Please design the support that holds an instrument's sheet-metal deck above its oven shelf, near the front. Two are used in each instrument, so 1,000 a year.

Shelf top and deck underside are 130.5 mm apart and parallel. Both sheets have a 3.4 mm hole on the support's axis. An M3 screw comes up through the shelf and reaches 7 mm past its top face; another comes down through the deck and reaches 6.5 mm past its underside. The wall of the warm oven case stands 6 mm from the axis, and must not be touched. A closed lid rests on the deck, and people lean on it: allow 300 N straight down on one support.

This is a plain column with a thread in each end, turned from 6061 aluminium bar. The bar is 10 mm in diameter, which leaves 1 mm to the oven case and 3.5 mm of metal round each M3 thread.

Length is the size that matters: 130.5 mm between faces, so that the deck lies level. Both ends are tapped 9 mm deep in holes drilled to 10.5, so neither screw bottoms before it clamps.

A 0.4 mm chamfer takes the burr off each rim. The seat left round a 3.4 mm hole is about 57 mm², so 300 N presses with 5 MPa. Buckling is no concern: π² × 69,000 × 491/130.5² gives about 19,600 N. The part has no flats or cross holes, and needs only the lathe, one end after the other.

The part in CadQuery (millimetres):

```python
"""Deck post."""

import cadquery as cq

SHEET = 1.5
PLATE = 3
BREAK = 0.4  # lead-in chamfer of turned pieces
DECK_Z = 352
SHELF_Z = 217
SHELF_TOP = SHELF_Z + PLATE

d = 10
z = (SHELF_TOP, DECK_Z - SHEET)
thread = 3
pitch = 0.5
depth = 9

result = (
    cq.Workplane("XY", origin=(0, 0, z[0]))
    .circle(d / 2)
    .extrude(z[1] - z[0])
    .faces("<Z or >Z")
    .edges()
    .chamfer(BREAK)
)

for end, way in zip(z, (1, -1)):
    plane = cq.Workplane("XY", origin=(0, 0, end))
    result = result.cut(plane.circle(thread / 2).extrude(way * depth))
    result = result.cut(plane.circle((thread - pitch) / 2).extrude(way * (depth + 3 * pitch)))
```
